In a hand-held bolt cutter, a folded steel handle pushes on the tail of a jaw through this pin.

- The handle's two cheeks are 2 mm thick and 5.8 mm apart. One has a 5 mm hole, the other a 4 mm hole, on the same axis.
- Between them lies the jaw tail, 5.5 mm thick, with a 5 mm bore. It turns about 29° against the handle at each full stroke and must not bind.
- Largest load: 2.5 kN across the pin, from the jaw to both cheeks.
- The cheeks must not be drawn together when the joint is closed.
- Heads may rise up to 3 mm above the cheeks.
- Permanent joint, exposed to rain and mud.
- 200,000 pieces a year.

The unequal holes let one shoulder do the spacing. A 4.94 mm shank, 7.8 mm long, passes through the 5 mm cheek and the jaw, and stops against the inside of the far cheek. Only a 4 mm tenon goes on through. Spinning it over clamps that cheek against the shoulder and does not pull the two cheeks together, so the jaw keeps its 0.3 mm of side room.

The load divides between two shear planes. The tenon is the smaller: 1250 / 12.6 = 99 MPa.

I cold head the pin from 23MnB4 wire and grind the shank, which leaves 0.06 mm of play in the jaw. The steel stays unhardened so that the tenon can be formed. Both heads are domes 7.2 mm across and 1.8 mm high, nickel plated against rust.

The part in CadQuery (millimetres):

```python
"""Tail rivet."""

import math

import cadquery as cq

JAW_HOLE, PLATE_HOLE, HANDLE_HOLE, TENON_HOLE = 7.5, 6, 5, 4
JAW_PLAY, HANDLE_PLAY, END_PLAY = 0.03, 0.06, 0.1  # off the rivets' shanks, and along them
JAW_T = 5.5
PLATE_T = 3
SHEET = 2
GAP = JAW_T + 0.3
SIDE = GAP / 2 + SHEET
JOGGLE = SHEET + 0.15
RIVETS = {"jaw": (JAW_HOLE - JAW_PLAY, JAW_T + END_PLAY, PLATE_HOLE, (PLATE_T, PLATE_T), [(7.6, 0.4, 2)] * 2),
          "tail": (HANDLE_HOLE - HANDLE_PLAY, SHEET + GAP, TENON_HOLE, (None, SHEET), [(7.2, 0.4, 1.8)] * 2),
          "centre": (HANDLE_HOLE - HANDLE_PLAY, 2 * (SIDE + JOGGLE) + END_PLAY, TENON_HOLE, (None, 0), [(7.2, 1, 2.2), (6.5, 0.6, 1.1)])}
kind = "tail"

shank, length, tenon, sheets, heads = RIVETS[kind]
pin = cq.Workplane("XY").circle(shank / 2).extrude(length / 2, both=True)
for up, sheet, (across, rim, high) in zip((1, -1), sheets, heads):
    face = length / 2 + (sheet or 0)
    crown = face + high
    dome = ((across / 2) ** 2 + (high - rim) ** 2) / (2 * (high - rim))
    half = math.asin(across / 2 / dome) / 2
    head = (
        cq.Workplane("XZ")
        .polyline([(0, 0), (tenon / 2, 0), (tenon / 2, face), (across / 2, face), (across / 2, face + rim)])
        .threePointArc((dome * math.sin(half), crown - dome * (1 - math.cos(half))), (0, crown))
        .close()
        .revolve(360, (0, 0, 0), (0, 1, 0))
    )
    pin = pin.union(head if up > 0 else head.mirror("XY"))

result = pin
```
